Beside each pedal of a starting block runs a rail, and this piece keeps the two apart. It is clamped to the pedal's inner cheek.

Positions from the pedal's hinge, x rearward and z up:
- Two M6 bolts at (64, 20) and (100, 20).
- The cheek is flat from z = -7 upward and ends at x = 154. The rail's wall is flat from z = -1 to 32.
- An 8 mm locking rod stands 1.5 mm out of the cheek and can shift about 1.5 mm further. At its lowest it is centred at (127, 18). It pulls out rearward and swings upward, and must not rub on the rail.
- The push twists the pedal with 172 N·m and swings its heel towards the rail. A bracket inside the rail takes the other half of this couple at x = 47.

It is used wet, on left and right pedals, 4,000 a year in all.

The thickness comes from the rod: 3 mm covers its 1.5 mm overhang and its 1.5 mm of sideways play, with nothing to spare. A flat S235 plate, laser cut and zinc plated, is enough, and turned over it fits the other pedal.

The main part is 70 mm long and 38 mm high around the two 6.3 mm bolt holes. It starts at z = -7, just above the cheek's fold, and ends ahead of the rod.

A tail 17 mm high carries on to the heel at x = 154. It passes almost 4 mm under the rod at its lowest setting. Its end is 107 mm from the bracket's front end, so the twist becomes 172 / 0.107 = 1.6 kN on the rail's wall. The cheek backs the tail over its whole length, so it is squeezed and not bent. Outer corners have a 3 mm radius.

The model, in OpenSCAD:

```openscad
// Spacer, lying flat. The origin is on the pedal's hinge, halfway through the plate; x runs rearward, and y is the brief's z.

$fn = 96;

SHEET = 3;
WALL = 4;
WALL_FOLD = 2 * WALL;
PITCH = 36;
SEAT_Z = 35;
HINGE_Z = 15;
HEEL_X = 154;
HOOK_X = 64;
HOOK_Z = SEAT_Z - HINGE_Z;
BOLT_HOLE = 6.3;
HOOK_BOLTS = [for (k = [0, 1]) [HOOK_X + k * PITCH, HOOK_Z]];
BRACKET_L = 70;
// it keeps the rod's end off the rail
SPACER_X = HOOK_X + (PITCH - BRACKET_L) / 2;
SPACER_H = 38;
SPACER_R = 3;
TAIL_H = 17;  // the spacer's tail runs under the rod to the heel, and bears on the rail when the pedal twists

module outline() {
    translate([0, WALL_FOLD - HINGE_Z])
        polygon([
            [SPACER_X, 0],
            [HEEL_X, 0],
            [HEEL_X, TAIL_H],
            [SPACER_X + BRACKET_L, TAIL_H],
            [SPACER_X + BRACKET_L, SPACER_H],
            [SPACER_X, SPACER_H]
        ]);
}

module spacer() {
    linear_extrude(height = SHEET, center = true)
        difference() {
            // rounds the outer corners and the inner one
            offset(r = -SPACER_R)
                offset(r = 2 * SPACER_R)
                    offset(delta = -SPACER_R)
                        outline();
            for (p = HOOK_BOLTS)
                translate(p)
                    circle(d = BOLT_HOLE);
        }
}

spacer();
```
